The front wall of a bench-top water bath's housing closes the gap between base and deck, carries the control unit and frames the drain knob. Measured from the housing's centre line, its front face and the base's underside, the housing is 468 mm wide, the deck's sloping edge rests on the wall 274.5 mm up, caps of 22 mm inside radius cover its top corners, the base's side flanges, 10 mm high of which the bend takes the lowest 3 mm, start 27 mm back and the casing's walls 49 mm back. The control unit takes 2.9 mm screws from inside, 105 and 181 mm to the right at heights of 47 and 214 mm, and its plugs need a 46 x 66 mm passage centred at 160 and 86 mm; the quarter-turn knob, with a 31 mm rim and a 27 mm hub, sits 193 mm to the left and 22.5 mm up, splashes run down the outside, and 1,000 walls are needed a year.

Only splashes reach this wall, so powder-coated mild steel serves. It is laser cut from 1.5 mm sheet and bent, which needs no dedicated tool at 1,000 a year.

The two vertical corners are bent to 22 mm outside radius, so that the caps follow them. Behind each curve the sheet runs straight for another 27 mm, up to the casing. That gives a lap 22 mm long on the base's side flange. Only 7 mm of the flange's height is flat, though, and spot welds in 1.5 mm sheet need about 15 mm. The lap is therefore TIG welded before the housing is coated, with a run of 15 mm along the flange's top edge on each side.

The knob's hole is 29 mm across. It clears the 27 mm hub by about 1 mm all round, and the 31 mm rim still covers its edge. Five marks stand in a quarter circle of 20.5 mm radius, 5 mm outside the rim, where the knob doesn't hide them. They run from the knob's right, for open, to its top, for shut, and are printed on the finished coat in a dark colour, each 5 mm long and 0.5 mm wide and lying along the circle. In grooves 0.3 mm wide and 0.3 mm deep, a powder coat of about 0.08 mm on each flank would leave some 0.14 mm of that width, too little to read.

The four holes for the control unit are cut at 3.6 mm. The coat narrows them to about 3.44 mm, which leaves some 0.54 mm of play for 2.9 mm screws to find their posts. The plug passage has 5 mm corner radii and lies between the lower and the upper holes.

CAD program (build123d, mm):

```python
"""Front wall. The base's underside lies at z = 16, the wall's front face at y = 3. The pod is the control unit."""

from build123d import *

T = 1.5
W = 474
INSET = 3
BASE_Z = 16
HOUSING_Z = 290.5
CAP = 25
SEAM_Y = 52  # each side laps the base's flange by 22 and is TIG welded along 15 of its top edge
SIDE = W / 2 - INSET
CLEAR = 3.6
# The knob's five marks aren't cut but printed on the coat, 5 x 0.5, along a 20.5 radius from its right (open) to its top (shut)
KNOB_X, KNOB_Z, KNOB_D = -193, 38.5, 31
POD_X = 143
POD_Z = 145
POD_SCREWS = [(x, z) for x in (-38, 38) for z in (-82, 85)]  # on the housing, from the pod's middle
CUT = Mode.SUBTRACT


def folded(plane, points, length, t=T, r=None):
    """Sheet bent along the middle line through points, length / 2 to each side of plane."""
    with BuildPart() as sheet:
        with BuildSketch(plane):
            with BuildLine():
                FilletPolyline(*points, radius=(r or t) + t / 2)
            trace(line_width=t)
        extrude(amount=length / 2, both=True)
    return sheet.part


def both(*half):
    """A symmetric line from its right half."""
    return [*half, *[(-u, v) for u, v in reversed(half)]]


x, middle = SIDE - T / 2, Plane.XY.offset((BASE_Z + HOUSING_Z) / 2)
with BuildPart() as panel:
    add(folded(middle, both((x, SEAM_Y), (x, INSET + T / 2)), HOUSING_Z - BASE_Z, r=CAP - INSET - T))
    with BuildSketch(Plane.XZ.offset(-INSET)):
        with Locations((KNOB_X, KNOB_Z)):
            Circle(KNOB_D / 2 - 1)
        with Locations((POD_X, POD_Z)):
            with Locations(*POD_SCREWS):
                Circle(CLEAR / 2)
            with Locations((17, -43)):  # for the board's plugs
                RectangleRounded(46, 66, 5)
    extrude(amount=-T, mode=CUT)

result = panel.part
```
